- The left-handed propeller of a small underwater vehicle. A right-handed one on the other side cancels its twist.
- It turns at 3000 rpm inside a round duct, 78 mm across at its narrowest.
- Thrust wanted: about 21 N from 0.2 N m, and as nearly the same in reverse as possible; peak torque 0.4 N m.
- Shaft: 8 mm, with a 3 × 14 mm cross pin whose axis lies 2 mm behind the hub's front face.
- Hub length: 16 mm, clamped from behind by a 12 mm washer.
- Fresh and sea water, sand, the odd stick.
- Crews change it on site.
- Only 120 a year, so a mould has little to pay for it.

With 120 a year of this hand, a mould with twisted blades doesn't pay. Sintered PA12 needs none, doesn't corrode and is tough enough to meet a stick.

Three blades reach 76 mm across, 1 mm inside the duct's narrowest part on each side. Pitch is 50 mm. The blade sections have two equal round edges, so they work alike in both directions, at some cost in forward efficiency. Thickness falls from about 3 mm at the hub to 1.6 near the tip. A third of the thrust, 7 N about 18 mm out from the hub, bends the root with roughly 5 MPa.

The hub is 18 mm across, with an 8.2 mm bore. A slot in its front face, 3.5 mm deep and 3.2 wide, takes the drive pin. It is 14.6 mm long and closed at both ends by 1.7 mm of wall, so the pin can't creep out.

The part in FreeCAD (millimetres):

```python
"""Left propeller."""

import math
import FreeCAD as App
import Part
from FreeCAD import Vector

SHAFT_D = 8
PROP_D, PROP_PITCH, BLADES, PROP_HUB_D, PROP_FROM, PROP_LONG = 76, 50, 3, 18, 150, 16
BLADE_SECTIONS = ((5, 13, 3.2), (16, 22, 2.6), (27, 32, 2), (39, 40, 1.6))  # radius, chord, thickness
BLADE_TIP_W, BLADE_TIP_R = 32, 8
PROP_PIN_D = 3
PROP_PIN_LONG = 14
PROP_PIN_AT = PROP_FROM + PROP_PIN_D / 2 + 0.5
X = Vector(1, 0, 0)
Z = Vector(0, 0, 1)


def rod(d, start, end):
    return Part.makeCylinder(d / 2, end - start, Vector(0, 0, start))


def blade_section(radius, chord, thick):
    center = Vector(radius, 0, PROP_LONG / 2)
    along = Vector(0, 2 * math.pi * radius, PROP_PITCH).normalize()
    across = X.cross(along)

    def at(u, v):
        return center + along * u + across * v

    u, v = (chord - thick) / 2, thick / 2
    return Part.Wire([
        Part.LineSegment(at(-u, -v), at(u, -v)).toShape(),
        Part.Arc(at(u, -v), at(chord / 2, 0), at(u, v)).toShape(),
        Part.LineSegment(at(u, v), at(-u, v)).toShape(),
        Part.Arc(at(-u, v), at(-chord / 2, 0), at(-u, -v)).toShape(),
    ])


def blade_plan():
    z = -2 * PROP_LONG
    r, w = PROP_D / 2, BLADE_TIP_W / 2
    # centre of the tip rounding, tangent to the side and to the tip circle
    cy = w - BLADE_TIP_R
    cx = math.sqrt((r - BLADE_TIP_R) ** 2 - cy ** 2)
    angle = math.atan2(cy, cx)
    middle = (angle + math.pi / 2) / 2
    tip_x, tip_y = r * math.cos(angle), r * math.sin(angle)
    mid_x = cx + BLADE_TIP_R * math.cos(middle)
    mid_y = cy + BLADE_TIP_R * math.sin(middle)
    outline = Part.Wire([
        Part.LineSegment(Vector(0, -w, z), Vector(cx, -w, z)).toShape(),
        Part.Arc(Vector(cx, -w, z), Vector(mid_x, -mid_y, z), Vector(tip_x, -tip_y, z)).toShape(),
        Part.Arc(Vector(tip_x, -tip_y, z), Vector(r, 0, z), Vector(tip_x, tip_y, z)).toShape(),
        Part.Arc(Vector(tip_x, tip_y, z), Vector(mid_x, mid_y, z), Vector(cx, w, z)).toShape(),
        Part.LineSegment(Vector(cx, w, z), Vector(0, w, z)).toShape(),
        Part.LineSegment(Vector(0, w, z), Vector(0, -w, z)).toShape(),
    ])
    return Part.Face(outline).extrude(Vector(0, 0, 4 * PROP_LONG))


def blade():
    sections = [blade_section(radius, chord, thick) for radius, chord, thick in BLADE_SECTIONS]
    one = Part.makeLoft(sections, True, False, False, 8)
    return one.common(blade_plan())


def make_right_propeller():
    one = blade()
    blades = [one.rotated(Vector(0, 0, 0), Z, i * 360 / BLADES) for i in range(BLADES)]
    propeller = rod(PROP_HUB_D, 0, PROP_LONG).multiFuse(blades).removeSplitter()
    propeller = propeller.cut(rod(SHAFT_D + 0.2, 0, PROP_LONG))
    pin_long, pin_w = PROP_PIN_LONG + 0.6, PROP_PIN_D + 0.2
    pin_slot = Part.makeBox(pin_long, pin_w, PROP_PIN_AT - PROP_FROM + PROP_PIN_D / 2,
                            Vector(-pin_long / 2, -pin_w / 2, 0))
    return propeller.cut(pin_slot).removeSplitter()


right = make_right_propeller()
result = right.mirror(Vector(0, 0, 0), Vector(0, 1, 0))
Part.show(result)
```
